Two of these endless tracks carry and drive a 42 g toy truck on paper and table tops, so 400,000 are needed a year. Measured from the sprocket's centre, each runs round an idler 42.3 mm ahead and 0.8 higher, and three road wheels 32.8, 21 and 9.2 ahead and 2.6 lower; sprocket and idler are 7.6 across, the road wheels 10.2, and all are 6.2 wide with a middle groove of 1.5. The sprocket has eight tooth gaps in its groove, 0.9 wide at the bottom, 0.95 below its rim, with flanks opening at 25°. It gives at most 2.9 mN m, and under 1 in normal driving, so bending the track must take little of that.

With less than 1 mN m to spend, the track must bend almost freely and can't rely on tension. I use a soft TPE band, 0.8 mm thick and 6.6 wide, moulded in its running outline round all five wheels. It is then nearly relaxed as fitted, and its runs, except the straight one on the ground, are bowed outward a little.

The drive is positive. There are 35 lugs along the inside, about 3.23 mm apart, 0.7 high and 1.1 wide, with 25° flanks to suit the sprocket's gaps. In the 1.5 grooves they have 0.2 on each side, so they also keep the band on its wheels. At stall the pull is 2.9/4.15 = 0.7 N.

The band's ends are 0.05 smaller in radius than their wheels, enough to sit snugly. It stretches over the rims at assembly. Outside it is smooth, with edges rounded to 0.3. The mould parts at the middle plane, through the lugs.

The part in build123d (millimetres):

```python
"""Track. A smooth band with its middle plane at x = 0, the ground at z = 0 and the sprocket's centre at y = 23, z = 8.5; ahead is -y. It is moulded in its running outline, of TPE at 40 Shore A; so thin and soft, it runs on out of that shape under 0.1 N."""

from math import acos, atan2, cos, degrees, hypot, pi, radians, sin, tan
from build123d import *

TRACK_W = 6.6
BAND_T = 0.8
BAND_EDGE = 0.3
TRACK_GRIP = 0.05
TRACK_BOWS = (0.9, 0, 0.3, 1.3)  # how far the front, ground, rear and upper runs bow out
LUGS, GUIDE_W, GUIDE_H, LUG_TIP, LUG_FLANK = 35, 1.1, 0.7, 0.8, 25  # low lugs along the middle of the band's inside run in the wheels' grooves
SPROCKET_Z = 8
ROAD_R = 5.1
END_R = 3.8
ROAD_Z = ROAD_R + BAND_T
IDLER, SPROCKET, ROAD = (-19.3, 9.3), (23, 8.5), [(y, ROAD_Z) for y in (-9.8, 2, 13.8)]


def side(x):
    """The plane at x, with y and z as its coordinates."""
    return Plane.YZ.offset(x)


def band(x, grow):
    """The track's inner face, grown outward."""
    wheels = [(*IDLER, END_R - TRACK_GRIP), (*ROAD[0], ROAD_R), (*ROAD[-1], ROAD_R), (*SPROCKET, END_R - TRACK_GRIP)]
    on = lambda w, a: (w[0] + (w[2] + grow) * cos(a), w[1] + (w[2] + grow) * sin(a))
    runs = []  # the angles at which each run leaves its wheel and meets the next
    for a, b, bow in zip(wheels, [*wheels[1:], wheels[0]], TRACK_BOWS):
        span = hypot(b[0] - a[0], b[1] - a[1])
        turn = 2 * atan2(2 * bow, span)
        normal = atan2(b[1] - a[1], b[0] - a[0]) - acos((a[2] - b[2]) * cos(turn) / span)
        runs.append((normal - turn, normal + turn))
    with BuildSketch(side(x)) as s:
        with BuildLine():
            for k, (wheel, (leaves, meets), bow) in enumerate(zip(wheels, runs, TRACK_BOWS)):
                wrap, end = (leaves - runs[k - 1][1]) % (2 * pi), on(wheels[(k + 1) % len(wheels)], meets)
                arc = ThreePointArc(on(wheel, leaves - wrap), on(wheel, leaves - wrap / 2), on(wheel, leaves))
                TangentArc(arc @ 1, end, tangent=arc % 1) if bow else Line(arc @ 1, end)
        make_face()
    return s.sketch


middle = band(0, BAND_T / 2).wires()[0]
along = lambda u: Location(tuple(middle.position_at(u % 1))[1:], degrees(atan2(middle.tangent_at(u % 1).Z, middle.tangent_at(u % 1).Y)))
first = middle.param_at_point(Vector(0, *SPROCKET) + Vector(0, END_R - TRACK_GRIP + BAND_T / 2, 0).rotate(Axis.X, 180 / SPROCKET_Z))
with BuildPart() as p:
    extrude(band(0, BAND_T), TRACK_W / 2, both=True)
    fillet([e for e in p.edges() if abs(e.center().X) > TRACK_W / 2 - 0.01], BAND_EDGE)
    extrude(band(0, 0), TRACK_W, both=True, mode=Mode.SUBTRACT)
    # drive lugs
    depth = GUIDE_H + BAND_T / 2
    tip, root = LUG_TIP / 2, LUG_TIP / 2 + depth * tan(radians(LUG_FLANK))
    with BuildSketch(side(0)):
        with Locations(*[along(first + k / LUGS) for k in range(LUGS)]):
            Polygon((-tip, -depth), (tip, -depth), (root, 0), (tip, depth), (-tip, depth), (-root, 0), align=None)
        add(side(0).to_local_coords(band(0, BAND_T / 4)), mode=Mode.INTERSECT)
    extrude(amount=GUIDE_W / 2, both=True)

result = p.part
```
